This part encloses the motor of a drone's spray nozzle, holds its lower bearing and sheds its heat. Heights are from the wet lower face.

- Shaft seal, 12 mm outside, 2 wide: 0.2 to 2.2.
- Bearing 6 × 13 × 5: 3.5 to 8.5. Its outer ring must not move.
- Spinning rotor, 30 mm across: 9.5 to 29.
- Motor lid: seats at 38, with a 33.96 mm pilot 4 long that carries an O-ring.
- Cover: fits round a 47 mm foot at the lower face.
- Lid and cover each bring four M2.5 screws on a 42.5 mm circle, at 45° and every 90°, reaching 3.5 mm in.
- The cover's inlet boss, 11 mm across, rises 3.5 at radius 28, angle 293°. Above it a hose fitting needs everything beyond radius 22, up to 18.5.

The motor loses about 15 W at 20,000 rpm, in wet air of up to 50 °C with rotor downwash. We need 5,000 a year.

Fifteen watts have to cross a sealed wall, so I choose 6061-T6, turned from bar and anodised against the spray. The chamber is 34 mm, which fits the lid's pilot and leaves 2 mm round the rotor.

Seven fins, 40 mm across and 1.6 thick with 2.4 mm gaps, are plain lathe grooves. Their sides add about 2,900 mm² to the 3,500 of a plain 36.5 mm barrel. The wall under the grooves is 1.25 mm.

The floor is 8.5 mm thick and holds both seats. The bearing's bore is 13.02 mm, so retaining compound fixes the ring without squeezing out its clearance. A 1.3 mm ledge with an 11 mm hole separates it from the seal.

The foot is 3.5 mm thick and the top flange 4.1, enough for the screws' full reach. A 12.5 mm scallop in the foot makes room for the inlet boss and lets the cover go on one way only.

The model, in build123d:

```python
"""Finned housing."""

from math import cos, radians, sin
from build123d import *

HOUSING_Z = 23
LID_Z = 61
LEAD_IN = 0.3
ROOT_R = 0.5
M25 = 2.5
INLET_R = 28
INLET_AT = 293
INLET_BOSS_D = 11
FLANGE_D, FOOT_T, BOLT_R = 47, 3.5, 21.25
FINS, FIN_D, FIN_ROOT_D, FIN_T, FIN_PITCH = 7, 40, 36.5, 1.6, 4
CHAMBER_D, FLOOR_T, FLOOR_HOLE = 34, 8.5, 11
SEAL_D = 12
SEAL_SEAT = 2.2
SCALLOP_D = INLET_BOSS_D + 1.5
LOWER_BEARING = (6, 13, 5)
LOWER_SEAT_D = LOWER_BEARING[1] + 0.02  # the ring is bonded, which keeps its clearance
SHOULDER_Z = HOUSING_Z + FLOOR_T
LOWER_BEARING_Z = SHOULDER_Z - LOWER_BEARING[2]
HOUSING_H = LID_Z - HOUSING_Z
UP = (Align.CENTER, Align.CENTER, Align.MIN)
DOWN = (Align.CENTER, Align.CENTER, Align.MAX)


def polar(radius, angle):
    return radius * cos(radians(angle)), radius * sin(radians(angle))


BOLTS = [polar(BOLT_R, 45 + 90 * k) for k in range(4)]


def half_section(corners):
    """A sketch to revolve about Z. A corner is (radius, z), or (radius, z, fillet); a negative fillet is a chamfer."""
    with BuildSketch(Plane.XZ, mode=Mode.PRIVATE) as section:
        Polygon(*[corner[:2] for corner in corners], align=None)
        for r, z, size in (corner for corner in corners if len(corner) == 3):
            vertex = section.vertices().sort_by_distance((r, z, 0))[0]
            if size > 0:
                fillet(vertex, size)
            else:
                chamfer(vertex, -size)
    return section.sketch


FIN_GROOVES = [FOOT_T + FIN_PITCH * k for k in range(FINS + 1)]
FIN_GAP = FIN_PITCH - FIN_T

fins, seat = [], LOWER_BEARING_Z - HOUSING_Z
for z in FIN_GROOVES:
    below = FLANGE_D if z == FIN_GROOVES[0] else FIN_D
    above = FLANGE_D if z == FIN_GROOVES[-1] else FIN_D
    fins += [(below / 2, z, -LEAD_IN), (FIN_ROOT_D / 2, z), (FIN_ROOT_D / 2, z + FIN_GAP), (above / 2, z + FIN_GAP, -LEAD_IN)]
with BuildPart() as housing:
    revolve(half_section([
        (SEAL_D / 2, 0, -LEAD_IN), (FLANGE_D / 2, 0, -LEAD_IN), *fins, (FLANGE_D / 2, HOUSING_H, -0.4), (CHAMBER_D / 2, HOUSING_H, -0.6),
        (CHAMBER_D / 2, FLOOR_T, ROOT_R), (LOWER_SEAT_D / 2, FLOOR_T, -LEAD_IN), (LOWER_SEAT_D / 2, seat), (FLOOR_HOLE / 2, seat),
        (FLOOR_HOLE / 2, SEAL_SEAT), (SEAL_D / 2, SEAL_SEAT)]), Axis.Z)
    with Locations(polar(INLET_R, INLET_AT)):  # room for the inlet's boss, which also clocks the cover
        Cylinder(SCALLOP_D / 2, FOOT_T, align=UP, mode=Mode.SUBTRACT)
    with Locations(*BOLTS):
        Cylinder(M25 / 2, FOOT_T, align=UP, mode=Mode.SUBTRACT)
    with Locations(*[(x, y, HOUSING_H) for x, y in BOLTS]):
        Cylinder(M25 / 2, HOUSING_H - FIN_GROOVES[-1] - FIN_GAP, align=DOWN, mode=Mode.SUBTRACT)

result = housing.part
```
